On the tail of an air cylinder's rod, this spacer carries a bumper to the rear nose, which is 37.5 mm wide with a 25 mm mouth, and passes a 9 kN blow back to a threaded steel end. The rod is a smooth 20 mm for 110.4 mm behind the nose when it is fully in, and only then threaded; even there the bumper, which stands 5 mm out of the spacer, must touch the nose while the steel end, whose rod thread starts 10 mm inside its flange, is still on the rod's thread. The steel end brings an M27 x 1.5 plug 31 mm long and a 42 mm flange; the bumper has a spigot 39 mm wide and 12 mm long with a 40.2 mm barb 9.4 mm from its flange. Low mass counts, hirers handle it daily, and 3,000 are made a year.

The reach sets the length: 110.4 - 5 + 10 = 115.4 mm is the least, and 117 mm leaves 1.6 mm over.

It is a length of drawn 6063-T6 tube, 45 mm outside and 25 mm inside, which clears the rod by 2.5 mm all round and leaves little to cut. In steel it would weigh about 0.9 kg; this is 0.3 kg. The blow puts only 9,000 / 1,018 = 9 MPa on the section round the M27 thread.

One end is bored 39 mm wide and 12 mm deep, so the bumper stands on a solid floor at about 15 MPa. A groove of 40.6 mm takes its barb. The wall outside that groove is 2.2 mm; whether it holds the bulging bumper is for a test.

The other end is threaded M27 x 1.5, 34 mm deep, so the flange seats on the end face before the plug runs out of thread. The outside is anodised matt against wear from hands and dust.

Nothing on the sleeve keeps fingers out of the gap between bumper and nose, which closes with the cylinder's full thrust, 1,650 N at 10 bar. The machine that takes the cylinder must guard that gap before it runs. Its designer is asked for a guard round the whole tail, which reaches 248 mm behind the nose when the rod is fully in. Since hirers handle the sleeve daily, opening that guard must shut off the supply and let the air out of the cylinder. Where the rod does not lie level, something other than air must then hold the load: on a rod that points down, its weight alone would close the gap.

The part in FreeCAD (millimetres):

```python
"""Stop sleeve: z = 0 on the end that takes the bumper, 5 mm behind the nose when the bumper touches it; +z toward the threaded end."""

import FreeCAD as App
import Part
from FreeCAD import Vector

EDGE = 0.3
LEAD = 0.5
SLEEVE_D, SLEEVE_LENGTH, SLEEVE_CHAMFER = 45, 117, 1.5
SLEEVE_BORE = 25  # as wide as the nose's mouth
BUMPER_SEAT, BUMPER_SPIGOT = 39, 12  # wider than the nose, and down on the seat's floor: the whole depth takes the blow
BARB_GROOVE_D = 40.6
BARB_GROOVE_Z = 9
BARB_GROOVE = 2.65
PLUG_D = 27
PLUG_THREAD_DEPTH, PLUG_MINOR, PLUG_BORE_DEPTH = 34, 25.4, 38


def half_section(*points):
    """A round piece's half section through (diameter, z) points, to be revolved about z."""
    corners = [Vector(d / 2, 0, z) for d, z in points]
    return Part.Face(Part.makePolygon(corners + corners[:1]))


sleeve = half_section(
    (BUMPER_SEAT + 4 * LEAD, 0),
    (BUMPER_SEAT, 2 * LEAD),
    (BUMPER_SEAT, BARB_GROOVE_Z),
    (BARB_GROOVE_D, BARB_GROOVE_Z),
    (BARB_GROOVE_D, BARB_GROOVE_Z + BARB_GROOVE),
    (BUMPER_SEAT, BARB_GROOVE_Z + BARB_GROOVE),
    (BUMPER_SEAT, BUMPER_SPIGOT),
    (SLEEVE_BORE, BUMPER_SPIGOT),
    (SLEEVE_BORE, SLEEVE_LENGTH - PLUG_BORE_DEPTH),
    (PLUG_MINOR, SLEEVE_LENGTH - PLUG_BORE_DEPTH),
    (PLUG_MINOR, SLEEVE_LENGTH - PLUG_THREAD_DEPTH),
    (PLUG_D, SLEEVE_LENGTH - PLUG_THREAD_DEPTH),
    (PLUG_D, SLEEVE_LENGTH - LEAD),
    (PLUG_D + 2 * LEAD, SLEEVE_LENGTH),
    (SLEEVE_D - 2 * SLEEVE_CHAMFER, SLEEVE_LENGTH),
    (SLEEVE_D, SLEEVE_LENGTH - SLEEVE_CHAMFER),
    (SLEEVE_D, EDGE),
    (SLEEVE_D - 2 * EDGE, 0),
).revolve(Vector(0, 0, 0), Vector(0, 0, 1), 360)

result = sleeve
Part.show(result)
```
